We need the plate closing a linear axis's far end. Measure from its joint face, the centreline and the machine bed.

Four M6 x 55 cap screws at x ±71, z 7.5 and 34.5 pass through plate and housing into the frame. They need at least 12 mm of thread there, after 38 mm of housing. A runaway table pushes the housing against the plate with up to 10 kN.

A steel seal band, 106 wide and 0.1 thick, ends in the plate. It comes off a deck at z 58, over the housing's edge at z 57.1, and must meet no step. A loose clamp strip, 100 x 5 x 0.8, lies on it 5 mm from the joint, pressed by two M3 set screws at x ±33.

Add an outside M4 earth terminal. Stay within 180 wide, clear of the bed. Indoor dust; 3,000 a year.

At 3,000 a year this is a die casting in A380, 12 mm thick with a 3 mm front wall. It is cored from the joint side and drafted 1.5° outside.

The screw heads sink 7.5 mm, which leaves 4.5 mm under them. The grip is then 42.5 mm, and 12.5 mm of each screw reaches the frame's thread.

The band's slot is 115 mm wide and 2.5 mm high at its mouth. Its floor starts at z 57.6, half a millimetre above the housing's edge, and rises to 58, so the band meets no step. The set screws have about 3 mm of thread above the slot. A 2.5 mm rib stands under each to take its push.

The earth thread is in one ear, between the screws, where the floor is 5 mm thick instead of 3. The plate is painted first and machined afterwards, so the joint face, the thread and a 9 mm spot face are bare metal.

The part in CadQuery (millimetres):

```python
"""End plate. Its outer face is at y = 0 and its joint face at y = 12; x is measured from the centreline and z up from the machine bed."""

import cadquery as cq

END_PLATE_T = 12
CLEAR = {2: 2.4, 3: 3.4, 4: 4.5, 5: 5.5, 6: 6.6}
WIDTH = 160
LEDGE_Z = 44.5
DECK_X = 64
DECK_Z = 58
BAY_Z = 41.5
BOLT_X = 71  # the screws, and the ears' pockets between them (DOWELS)
BOLT_ZS = (7.5, 34.5)
DOWEL_Z = 21
BOLTS = [(s * BOLT_X, z) for s in (1, -1) for z in BOLT_ZS]
DOWELS = [(s * BOLT_X, DOWEL_Z) for s in (1, -1)]
CAST_Z = 0.3  # the plate stands clear of the machine bed, so that only the frame seats
CAST_R, SMALL_R = 0.8, 0.5  # inside corners
RIB_T = 2.5  # at its edge
HOUSING_DECK_Z = 57.6
END_PLATE_Z = 63
END_PLATE_SECTION = [(WIDTH / 2, CAST_Z, 1.8), (WIDTH / 2, LEDGE_Z, 2.2), (DECK_X, LEDGE_Z, 1), (DECK_X, END_PLATE_Z, 2)]
END_PLATE_WALL = 3
END_BAY_XS, END_EAR_CORE = (62, 60.5), (12, 10)  # its hollow below and above the ledge, and the pocket in each ear
END_SINK_D, END_SINK = 12, 7.5
EARTH_X, EARTH_Z = -72, 20.5  # M4
EARTH_THREAD = 5
EARTH_SPOT_D, EARTH_SPOT = 9, 0.2  # cut through the paint, for a ring terminal
CLAMP_W = 5
CLAMP_YS = (7, 962)
SET_SCREW_X = 33
SET_SCREW_D = 3
BAND_SLOT_X = 57.5
END_SLOT_H = 2.5  # in the end plate
BAND_SLOT_TAPER, BAND_SLOT_DROP = 1, DECK_Z - HOUSING_DECK_Z  # the slot's drafted floor starts no lower than the housing's deck, so the band meets no step
END_SLOT_END = CLAMP_YS[0] - CLAMP_W / 2 - SMALL_R  # a clamp that is pushed home lies under its screws


def across(y):
    """The plane of a section at y; it looks toward -y."""
    return cq.Workplane("XZ", origin=(0, y, 0))


def outline(corners):
    """A face through the corners, each rounded to its radius."""
    points = [c[:2] for c in corners]
    face = cq.Sketch().polygon(points + points[:1])
    for u, v, radius in corners:
        face = face.reset().vertices(cq.selectors.NearestToPointSelector((u, v, 0))).fillet(radius)
    return face.reset()


def symmetric(half):
    return outline(half + [(-c[0], *c[1:]) for c in reversed(half)])


def pad(x, z, w, h, radius):
    return outline([(x + s * w / 2, z + t * h / 2, radius) for s, t in ((1, -1), (1, 1), (-1, 1), (-1, -1))])


def drafted(section, y0, y1, angle):
    """A prism that has the section at y0 and narrows toward y1."""
    return across(y0).placeSketch(section).extrude(y0 - y1, taper=angle)


def cored(section, y0, y1, angle, radius=CAST_R):
    """A room in a casting, from its mouth at y0 to its floor at y1, where the corners are rounded."""
    return drafted(section, y0, y1, angle).faces("<Y").edges().fillet(radius)


def end_plate_rooms():
    """Three bays, with a rib under each of the band's set screws, and a pocket in each ear; the floor of the ear at -x takes the earth screw."""
    floor, roof, inner, outer = CAST_Z + END_PLATE_WALL, DECK_Z - END_PLATE_WALL, SET_SCREW_X - RIB_T / 2, SET_SCREW_X + RIB_T / 2
    low, high = END_BAY_XS
    side = [(outer, floor), (low, floor), (low, BAY_Z), (high, LEDGE_Z), (high, roof), (outer, roof)]
    middle_bay = cored(symmetric([(inner, floor, 2), (inner, roof, 2)]), END_PLATE_T, END_PLATE_WALL, 3.2)
    side_bay = cored(outline([(x, z, 2) for x, z in side]), END_PLATE_T, END_PLATE_WALL, 3.2)
    rooms = [middle_bay, side_bay, side_bay.mirror("YZ")]
    rooms += [cored(pad(x, z, *END_EAR_CORE, 2), END_PLATE_T, y, 4) for (x, z), y in zip(DOWELS, (END_PLATE_WALL, EARTH_THREAD))]
    return rooms + [band_slot(END_SLOT_H, END_PLATE_T, END_SLOT_END)]


def end_plate_casting():
    plate = drafted(symmetric(END_PLATE_SECTION), END_PLATE_T, 0, 1.5).faces("<Y").edges().fillet(CAST_R)
    for room in end_plate_rooms():
        plate = plate.cut(room)
    cone = cq.Solid.makeCone(END_SINK_D / 2, (END_SINK_D - 0.9) / 2, END_SINK, cq.Vector(0, 0, 0), cq.Vector(0, 1, 0))
    sink = cq.Workplane(obj=cone).faces(">Y").edges().fillet(SMALL_R)
    for x, z in BOLTS:
        plate = plate.cut(sink.translate((x, 0, z)))
    return plate


def band_slot(height, y0, y1):
    """Takes the band's end and its clamp. It is open at y0, and its floor rises to the level of the deck that the band comes off."""
    tip = height - BAND_SLOT_TAPER
    mouth = pad(0, DECK_Z - BAND_SLOT_DROP + height / 2, 2 * BAND_SLOT_X, height, 1.1)
    end = pad(0, DECK_Z + tip / 2, 2 * BAND_SLOT_X - 1.6, tip, 0.7)
    return (
        across(y0)
        .placeSketch(mouth, end.moved(cq.Location(cq.Vector(0, 0, y0 - y1))))
        .loft(ruled=True)
        .faces("<Y")
        .edges()
        .fillet(SMALL_R)
    )


bolt_holes = across(0).pushPoints(BOLTS).circle(CLEAR[6] / 2).extrude(-END_PLATE_T)
earth_hole = across(0).center(EARTH_X, EARTH_Z).circle(4 / 2).extrude(-EARTH_THREAD)
earth_spot = across(0).center(EARTH_X, EARTH_Z).circle(EARTH_SPOT_D / 2).extrude(-EARTH_SPOT)
set_screws = (
    cq.Workplane("XY", origin=(0, 0, DECK_Z + 1))
    .pushPoints([(s * SET_SCREW_X, CLAMP_YS[0]) for s in (1, -1)])
    .circle(SET_SCREW_D / 2)
    .extrude(10)
)

result = end_plate_casting().cut(bolt_holes).cut(earth_hole).cut(earth_spot).cut(set_screws)
```
